Your part is the single sheet of a three-phase stator: 23 of them make a stack about 8 mm long, 34,500 a year in all.

The stack sits on a round seat 62.88 mm across. Outside it turns a ring of 42 magnets with an inner diameter of 81.74 mm, which must not touch at any temperature from -20 to 80 °C. At top speed the field alternates at 900 Hz.

Each coil is wound straight onto its tooth from outside: 13 turns of 0.56 mm wire, over 0.2 mm of insulation in the slots. The coils, 1.4 mm thick a side, need 5.75 mm of tooth length. The stator takes up to 2.75 N m, and its heat leaves through the seat.

At 900 Hz eddy currents would heat thick iron, so the sheet is 0.35 mm M270-35A with an insulating coat; 23 make 8.05 mm. The yearly number suits a progressive die.

For 42 poles I take 36 slots, twelve coils a phase. Slot and pole counts so close together give short end turns and a strong winding.

The rim is 81 mm across, 0.37 mm from the magnets. The bore is 63 mm, leaving a 0.06 mm bond line a side for torque and heat.

Teeth are 2.5 mm wide with parallel sides, so a coil sits evenly along them. At the coils' inner end, where the slot is narrowest, two 1.4 mm coils still fit side by side. Behind the slots 1.7 mm of iron closes the field.

Shoes 0.9 mm high hold the coils in. The slot mouths are 2 mm, wide enough for the wire to pass. Corners inside the slots and at the inner end of their mouths have a 0.3 mm radius; where the mouths cut the rim, the corners stay sharp.

The part in CadQuery (millimetres):

```python
"""Stator lamination."""

import math

import cadquery as cq

STATOR_D = 81
STATOR_BORE = 63
LAMINATION_T = 0.35
SLOTS, SLOT_ROOT_D, TOOTH_W, SHOE_H, SLOT_MOUTH, SLOT_R = 36, 66.4, 2.5, 0.9, 2, 0.3


def stator_slot():
    """Corners (x, y) of the slot on +x, with its mouth run out past the rim."""
    half = math.radians(180 / SLOTS)
    side = [(along * math.cos(half) + TOOTH_W / 2 * math.sin(half),
             along * math.sin(half) - TOOTH_W / 2 * math.cos(half))
            for along in (SLOT_ROOT_D / 2, STATOR_D / 2 - SHOE_H)]
    upper = [side[0], side[1], (side[1][0], SLOT_MOUTH / 2), (STATOR_D / 2 + 1, SLOT_MOUTH / 2)]
    return [(x, -y) for x, y in upper] + upper[::-1]


corners = stator_slot()
profile = cq.Sketch().polygon(corners + corners[:1]).vertices().fillet(SLOT_R)
slot = cq.Workplane("XY").placeSketch(profile).extrude(LAMINATION_T).val()

result = (
    cq.Workplane("XY")
    .circle(STATOR_D / 2)
    .circle(STATOR_BORE / 2)
    .extrude(LAMINATION_T)
    .polarArray(0, 180 / SLOTS, 360, SLOTS)
    .eachpoint(lambda loc: slot.moved(loc), combine="cut")
)
```
